This part holds the float unit of a deburring spindle on a cell's upright plate. The float unit is a vertical barrel, Ø75.9, with a Ø80 shoulder that bears on your lower face. That face is the datum. The unit's rear boot needs your top face at 37.5 mm.

The barrel has an air gallery at 18.75 mm, between O-rings at 13.75 and 23.75 mm that stand 0.3 mm proud of a Ø76 bore. Feed it from the left through an M5 elbow whose hexagonal base is 11.5 mm across its corners. On the plate side the barrel has two Ø5.2 seats for M5 screw tips, at 8.75 and 28.75 mm.

The plate takes four M6 screws, at 30 mm either side of the axis and 8.75 and 28.75 mm high, and 6 mm dowels at 18.75 mm between them. Keep the axis within 50 mm of the plate. The nominal side load is 30 N, 119.5 mm below the datum. Air is 0.3 MPa at most, the surroundings are dusty, and we need 500 a year.

The load is small: 30 N acting 138 mm below the screws' centre is 4.1 N m, or about 100 N in each M6 screw over their 20 mm spacing. Aluminium 6061-T6 carries that easily. Milling from plate suits 500 a year and needs no tooling, and anodising protects the surface.

An 88 mm square leaves 6 mm beside the Ø76 bore and puts the axis 44 mm from the plate. The M6 holes are threaded 11 mm deep and drilled 14 mm, which still leaves about 2.7 mm to the bore. The dowel holes are 0.02 mm under size for a press fit, 9 mm deep.

Both ends of the bore have 0.5 mm chamfers, more than the 0.3 mm by which the O-rings stand proud, so the rings are led in. The M5 port has a Ø13 spot face to seat the elbow. Two M5 holes from the mounting face reach the barrel's seats; once the block is mounted, the plate covers those screws. The front corners are rounded R20 and the rear ones bevelled 8 mm.

The part in build123d (millimetres):

```python
"""Clamp block."""

from build123d import *

LEAD_IN = 0.5
PRESS = 0.02
TAP_DRILL = {3: 2.5, 5: 4.2, 6: 5}
REAM_STOCK = 0.2
REAM_CLEAR = 0.5
BLOCK_W, BLOCK_T, BLOCK_CORNER_R, BLOCK_BORE = 88, 37.5, 20, 76
BLOCK_BEVEL = 8  # rear corners
PORT_Z, PORT_SEAT_D, PORT_SEAT_R = BLOCK_T / 2, 13, 43
PORT_D = 5
MOUNT_ROWS, MOUNT_PITCH, MOUNT_D, MOUNT_DEPTH, MOUNT_DRILLED = 60, 20, 6, 11, 14  # four M6 round two dowels
DOWEL_D = 6
DOWEL_DEPTH = 9
SET_D = 5


def back_plane(y):
    return Plane((0, y, PORT_Z), x_dir=(1, 0, 0), z_dir=(0, 1, 0))


def port_plane(r):
    return Plane((-r, 0, PORT_Z), x_dir=(0, 1, 0), z_dir=(-1, 0, 0))


# The gallery seals pass two of the three cross holes, whose inner edges are rounded by hand and drawn sharp
with BuildPart() as block:
    with BuildSketch() as outline:
        Rectangle(BLOCK_W, BLOCK_W)
        fillet(outline.vertices().group_by(Axis.Y)[0], BLOCK_CORNER_R)
        chamfer(outline.vertices().group_by(Axis.Y)[-1], BLOCK_BEVEL)
        Circle(BLOCK_BORE / 2, mode=Mode.SUBTRACT)
    extrude(amount=BLOCK_T)
    rims = block.edges().group_by(Axis.Z)
    chamfer(rims[0] + rims[-1], LEAD_IN)
    with Locations(port_plane(BLOCK_W / 2)):
        CounterBoreHole(PORT_D / 2, PORT_SEAT_D / 2, BLOCK_W / 2 - PORT_SEAT_R, BLOCK_W / 4)
    with Locations(back_plane(BLOCK_W / 2)):  # mounting face
        with GridLocations(MOUNT_ROWS, MOUNT_PITCH, 2, 2):
            CounterBoreHole(TAP_DRILL[MOUNT_D] / 2, MOUNT_D / 2, MOUNT_DEPTH, MOUNT_DRILLED)
        with GridLocations(MOUNT_ROWS, 0, 2, 1):
            CounterBoreHole((DOWEL_D - REAM_STOCK) / 2, (DOWEL_D - PRESS) / 2, DOWEL_DEPTH, DOWEL_DEPTH + 2 * REAM_CLEAR)
        with GridLocations(0, MOUNT_PITCH, 1, 2):
            Hole(SET_D / 2, BLOCK_W / 4)

result = block.part
```
